Please design the top plate of a six-armed drone's centre body, 150 a year. The origin is the aircraft's axis; x points along the first arm.

Six arm roots, 54 mm wide and 60 degrees apart, bolt to its underside. Each takes two M4 screws, 132 mm out and 20 mm either side of its arm's line. Covers between the roots reach 151 mm from the axis at their top edges and need a roof. Their outer corners lie 142.5 mm out and 48.5 mm either side of their middle, and their walls are 1.5 mm thick.

Equipment is screwed on from above with M3, and nobody can hold a nut beneath: at (±64, ±80), (±116, 0) and (±22, 141). Leads rise at x = ±70 to ±90 within 34 mm of the x axis, and at y = 120 to 133 within 14 mm of the y axis. The battery dock hooks over an edge at y = 134.

Each arm pushes inward with up to 0.55 kN. The battery, 3.1 kg, rests on top and lands at 23 g. Every gram counts.

The arms load this plate mainly in its own plane, so I choose a thin sheet: 2 mm 6061-T6, laser-cut. How far the battery's 0.7 kN bends it on landing is to be tested. Its outline is straight across each root at 145.5 mm and steps out to 152 mm between them, just past the covers' faces. Its slanting edges beside the roots leave the covers' outer corners bare by 1.6 mm. That is their wall; the room inside is still covered, by 0.1 mm.

Windows take out metal where no screw needs it. The two at the sides, from x = 66 to 107 and 40 mm either side of the axis, also pass the rising leads. One from y = 66 to 134 passes the battery's leads, and its far edge is the one the dock hooks over. Another lies opposite. Round the rim the plate stays joined from root to root.

The M3 points get holes for clinch nuts pressed in from below, so the equipment can be screwed down after the body is closed. These holes are 4.25 mm, +0.08/0: a nut's shank measures up to 4.22 mm, so a 4.2 mm hole could be 0.02 mm too tight. The root screws have 4.5 mm clearance holes. The edges are deburred and the plate is anodised.

The model, in build123d:

```python
"""Upper plate."""

import math
from build123d import *

CUT = Mode.SUBTRACT
SIDES = (1, -1)
CORNERS = [(1, -1), (1, 1), (-1, 1), (-1, -1)]
M4_CLEAR = 4.5
CLINCH_NUTS = {3: (4.25, 6.3, 1.5), 4: (5.4, 7.9, 2)}  # thread: hole (+0.08/0), body, height
ARMS = 6
ROOT_WIDTH = 54
ROOT_SCREW_R, ROOT_SCREW_Y = 132, 20
UPPER_T = 2
BAY_SCREWS = [(64, 80), (64, -80), (116, 0)]
DOCK_SCREWS = [(22, 141), (-22, 141)]
DOCK_WINDOW_Y = 134


def across(axis, at):
    """The sketch plane square to an axis. Its coordinates are the other two, in the order x, y, z."""
    return {"X": Plane.YZ.offset(at), "Y": Plane.XZ.offset(-at), "Z": Plane.XY.offset(at)}[axis]


def prism(axis, sketch, start, end, mode=Mode.ADD):
    """Extrudes a sketch along an axis."""
    way = {"X": (1, 0, 0), "Y": (0, 1, 0), "Z": (0, 0, 1)}[axis]
    extrude(across(axis, min(start, end)) * sketch, abs(end - start), dir=way, mode=mode)


def rounds(axis, places, d, start, end, mode=Mode.ADD):
    """Round bosses or holes along an axis."""
    with BuildSketch() as circles:
        with Locations(*places):
            Circle(d / 2)
    prism(axis, circles.sketch, start, end, mode)


def outline(points, radius=0):
    """A polygon with rounded corners. A third number in a point is that corner's own radius."""
    with BuildSketch() as shape:
        with BuildLine():
            Polyline(*[p[:2] for p in points], close=True)
        make_face()
        for p in points:
            if r := (p[2] if len(p) > 2 else radius):
                fillet(shape.vertices().sort_by_distance((p[0], p[1], 0))[0], r)
    return shape.sketch


def rectangle(u0, u1, v0, v1, radius=0):
    return outline([(u0, v0), (u1, v0), (u1, v1), (u0, v1)], radius)


def polar(r, degrees):
    return r * math.cos(math.radians(degrees)), r * math.sin(math.radians(degrees))


def spun(point, degrees):
    """A point turned about the origin."""
    return polar(math.hypot(*point), math.degrees(math.atan2(point[1], point[0])) + degrees)


AZIMUTHS = [360 * k // ARMS for k in range(ARMS)]
ROOT_SCREW_PLACES = [spun((ROOT_SCREW_R, s * ROOT_SCREW_Y), a) for a in AZIMUTHS for s in SIDES]
BAY_SCREW_PLACES = [spun(p, a) for a in (0, 180) for p in BAY_SCREWS]

with BuildPart() as plate:
    with BuildSketch():
        add(outline([p for a in AZIMUTHS for p in (spun((145.5, -ROOT_WIDTH / 2), a), spun((145.5, ROOT_WIDTH / 2), a), spun((152, -36), a + 30), spun((152, 36), a + 30))], 3))
        for a in AZIMUTHS:
            if a % 180:
                add(outline([spun(p, a) for p in [(112, -14), (124, -14), (124, 14), (112, 14)]], 5), mode=CUT)
        for side in SIDES:
            add(outline([(side * x, y) for x, y in [(66, -40), (107, -40), (107, 40), (66, 40)]], 8), mode=CUT)
            add(rectangle(-36, 36, side * 66, side * DOCK_WINDOW_Y, 12), mode=CUT)
        for x, y in CORNERS:
            add(outline([(x * 73, y * 50), (x * 97, y * 52), (x * 112, y * 62), (x * 95, y * 88), (x * 73, y * 72)], 5), mode=CUT)
        add(rectangle(-52, 52, -56, 56, 12), mode=CUT)
    extrude(amount=UPPER_T)
    rounds("Z", ROOT_SCREW_PLACES, M4_CLEAR, 0, UPPER_T, CUT)
    rounds("Z", BAY_SCREW_PLACES + DOCK_SCREWS, CLINCH_NUTS[3][0], 0, UPPER_T, CUT)

result = plate.part
```
